Oil in a tiller's side gear case must not leak where the rotor's bearing hub bolts to the back of the case. Both faces are machined flat. The hub has a 184 mm flange and a 136 mm spigot that enters the case, and six M10 screws on a 162 mm circle clamp the joint with about 25 kN each. Their tapped holes go right through the back of the case into the oil, and thread locker seals the threads. The hub also sets the line of the rotor, which pushes on it with 17.5 kN or more at full power, so the joint must not give. The oil is warm, and the joint is opened only for repairs. The yearly need is 400.

The joint has to seal without letting the hub tilt. A thick rubber ring would seal, but it would yield under the rotor's load and let the screws lose tension. Between two machined faces a thin, hard sheet is enough, so I use oil-proof gasket paper, 0.5 mm thick.

It covers the full 184 mm flange. The bore is 137 mm, 0.5 mm clear of the spigot all round, so the paper cannot be caught when the hub goes in. Six 11 mm holes pass the screws and leave webs of 7 mm inside and 5.5 mm outside, wide enough to cut and handle without tearing. The screws press it with about 13 MPa.

A steel-rule die cuts the ring and its holes in one stroke.

The part in FreeCAD (millimetres):

```python
"""Hub gasket."""

import math

import FreeCAD as App
import Part
from FreeCAD import Vector

CLEAR = {6: 6.6, 8: 9, 10: 11, 12: 13, 16: 17, 22: 22.5}
GASKET_T = 0.5  # thickness of the paper
HUB_FLANGE = 184
HUB_SPIGOT = 136
HUB_BOLTS = 162, 6  # bolt circle, count


d = HUB_FLANGE
bore = HUB_SPIGOT + 1
t = GASKET_T
circle, count = HUB_BOLTS
hole = CLEAR[10]

cutters = [Part.makeCylinder(bore / 2, t + 2, Vector(0, 0, -1))]
for i in range(count):
    a = 2 * math.pi * i / count
    pos = Vector(circle / 2 * math.cos(a), circle / 2 * math.sin(a), -1)
    cutters.append(Part.makeCylinder(hole / 2, t + 2, pos))

result = Part.makeCylinder(d / 2, t).cut(cutters)
Part.show(result)
```
